- Pumps a pool robot's water and drives it with the jet. One sits at each end; both turn anticlockwise as seen from their own motor, and push the water away from it.
- Motor: 45 mN m at 4,300 rpm, 100 mN m at peak. The propeller should load it fully and move about 2 l/s.
- Datum: the shoulder on the shaft. Beyond it the shaft is 3 mm across with a flat 1 mm from its centre; a clip sits 11.2 mm from the shoulder.
- Shroud bore: 45.1 mm.
- Nearly all the water is filtered to 0.2 mm; chlorinated, 4 to 35 °C.
- Needed: 120,000 a year, so the tool should be simple.

Thin blades under steady load want glass fibre, and PP doesn't mind the water: PP-GF30, moulded.

At 43.5 mm across, the blades clear the shroud by 0.8 mm. With 32 mm of pitch they would advance 2.3 m/s without slip. The 2.1 l/s I expect needs 1.5 m/s through the disc, about 64% of that. By estimate this takes the motor's 45 mN m; a tank test must confirm the pitch.

Three blades each cover at most 90° seen along the shaft, so they never overlap and the mould opens straight, without slides. They are 1.7 mm thick along the axis, with tip corners rounded at 6 mm.

The hub is 8.4 mm across and 11 mm long, which fills the shaft between shoulder and clip with 0.2 mm play. Above and between the blades it narrows toward the clip by 0.7°. Doing so all the way would leave an undercut of up to 0.1 mm beneath the blades, so there it narrows toward the shoulder instead, by the same 0.7°, to 7.9 mm across. Its bore has a matching flat, parallel to the shaft and 1.03 mm from the centre over all 11 mm. At peak, 100 N mm over a 0.75 mm lever is 133 N on 12 mm², or 11 MPa on average and 22 MPa at the flat's edge, with the whole length put to use. That is why the flat has no draft: with the 0.6° of the rest of the bore it would lie 0.03 mm clear of the shaft at the clip but 0.14 mm at the shoulder, and only the outer end would drive.

CAD program (build123d, mm):

```python
"""Propeller. Its pitch loads the motor to its rated 45 mN m at 4300 rpm, for 2.1 l/s and a jet of 3.7 N."""

import math
from build123d import *

DRAFT, LEAST_DRAFT = 1, 0.6
SHAFT_END_D = 3
PROPELLER_D = 43.5
PROPELLER_PITCH = 32
BLADES = 3
SHAFT_FLAT = 1


def tan(degrees):
    return math.tan(math.radians(degrees))


def polar(r, degrees):
    return r * math.cos(math.radians(degrees)), r * math.sin(math.radians(degrees))


def peg(d, z0, z1, at=(0, 0), draft=DRAFT):
    """A round boss or core pin: d across at z0, narrowing toward z1 (widening, if the draft is negative)."""
    height = abs(z1 - z0)
    plane = Plane((*at, z0), (1, 0, 0), (0, 0, z1 - z0))
    return Solid.make_cone(d / 2, d / 2 - height * tan(draft), height, plane) if draft else Solid.make_cylinder(d / 2, height, plane)


BLADE_Z, BLADE_TWIST, BLADE_SECTOR, HUB_D, HUB_TOP = -1, 130, 19, 8.4, 11


def helical_slab(sector, r, z):
    """A sector of the propeller's disc, screwed up along its pitch."""
    section = Wire([Edge.make_line((*polar(2.5, 0), z), (*polar(r, 0), z)), Edge.make_three_point_arc(*((*polar(r, a), z) for a in (0, sector / 2, sector))),
                    Edge.make_line((*polar(r, sector), z), (*polar(2.5, sector), z)), Edge.make_three_point_arc(*((*polar(2.5, a), z) for a in (sector, sector / 2, 0)))])
    return Solid.extrude_linear_with_rotation(Face(section), (0, 0, z), (0, 0, PROPELLER_PITCH * BLADE_TWIST / 360), BLADE_TWIST)


r = PROPELLER_D / 2
with BuildSketch() as petal:
    with BuildLine():
        Polyline(polar(r, 33), polar(3.2, 40), polar(3.2, 78), polar(3.2, 116), polar(r, 123))
        ThreePointArc(polar(r, 123), polar(r, 78), polar(r, 33))
    make_face()
    fillet([v for v in petal.vertices() if math.hypot(v.X, v.Y) > r - 1], 6)
with BuildPart() as propeller:
    add(peg(HUB_D, 0, HUB_TOP, draft=0.7))
    fillet(propeller.edges().sort_by(Axis.Z)[-1], 1)
    with PolarLocations(0, BLADES):
        column = Solid.extrude(petal.face(), (0, 0, 20))
        # Beneath each blade the hub narrows toward the shoulder, so that the mould opens straight
        beneath = helical_slab(BLADE_TWIST, HUB_D, BLADE_Z - 0.8) & column
        add(beneath - peg(HUB_D - 0.5, 0, HUB_TOP, draft=-0.7), mode=Mode.SUBTRACT)
        add(helical_slab(BLADE_SECTOR, r + 1, BLADE_Z) & column)
    # Bore with a flat, which carries the torque; the hub lies between the flat's shoulder and a clip
    # The flat has no draft, so that its whole length drives
    bore = peg(SHAFT_END_D + 0.26, 0, HUB_TOP, draft=LEAST_DRAFT)
    add(bore - Solid.make_box(2, 4, HUB_TOP, Plane((SHAFT_FLAT + 0.03, -2, 0))), mode=Mode.SUBTRACT)

result = propeller.part
```
